Each joint of a robot arm ends in a smooth aluminium cap, and this part dresses its end face. It carries no load, but hands, rags and tools rub over it.

What it has to fit:
- a recess in the cap, 1 mm deep, with two round ends of 30 mm radius whose centres are 8 mm apart (68 by 60 mm overall);
- a closed, flat floor under it, so it doesn't need to seal;
- nothing may stand out of the cap's face.

What we want to see: a regular pattern of small holes that follows the outline, with a plain spot for a round label of 15 mm in its middle.

An arm has four of these, which makes 600 a year.

Rubbing and wiping decide the material: 304 stainless sheet, which needs no coating that could wear through. It is 0.91 mm thick, so on a glue line of 0.025 mm it lies 0.065 mm below the cap's face. That holds only if the recess is no shallower than 1 mm: at the general tolerance of ±0.1 mm it could be 0.9 mm deep, and the disc would stand out by 0.035 mm. The sheet can also be up to 0.1 mm thicker than its nominal size, and such a disc would stand out by 0.035 mm even from a recess of 1 mm. The cap's drawing must therefore ask for a depth of 1.1 to 1.2 mm before caps are made; the thickest disc then still lies 0.065 mm below the face. The outline is 0.2 mm smaller than the recess all round and drops in without fitting.

Laser cutting makes outline and holes in one go, and the pattern costs no tool. The holes are Ø2.5 in four rows, 5.5 mm apart, each row a smaller copy of the outline. Along a row the spacing is adjusted a little so that a whole number of holes fits.

Holes whose centres lie within 10 mm of the disc's middle are left out. That leaves a plain spot of 17.5 mm for the 15 mm label.

The model, in CadQuery:

```python
"""Small cap disc."""

import math
import cadquery as cq

DISC_INSET = 11
DISC_THICKNESS = 0.91
DOT_D, DOT_PITCH, DOT_FREE_R = 2.5, 5.5, 10


class SMALL:
    REAR_R, BULGE = 41, 8


def stadium(radius, bulge):
    left, middle, right = cq.Vector(-bulge / 2, 0), cq.Vector(0, 0), cq.Vector(bulge / 2, 0)
    spine = cq.Wire.assembleEdges([cq.Edge.makeLine(left, middle), cq.Edge.makeLine(middle, right)])
    return cq.Face.makeFromWires(spine.offset2D(radius)[0]).clean().outerWire()


def disc_r(s):
    return s.REAR_R - DISC_INSET - 0.2


def disc_dots(s):
    """Rows of holes that follow the outline, round a plain middle."""
    dots, r = [], disc_r(s) - 3.5
    while r > DOT_FREE_R - s.BULGE / 2:
        row = stadium(r, s.BULGE)
        count = 2 * round(row.Length() / DOT_PITCH / 2)
        dots += [(p.x, p.y) for p in (row.positionAt(k / count) for k in range(count))]
        r -= DOT_PITCH
    return [p for p in dots if math.hypot(*p) > DOT_FREE_R]


s = SMALL

dots = disc_dots(s)
result = (
    cq.Workplane("XY")
    .slot2D(s.BULGE + 2 * disc_r(s), 2 * disc_r(s))
    .pushPoints(dots)
    .circle(DOT_D / 2)
    .extrude(DISC_THICKNESS)
)
```
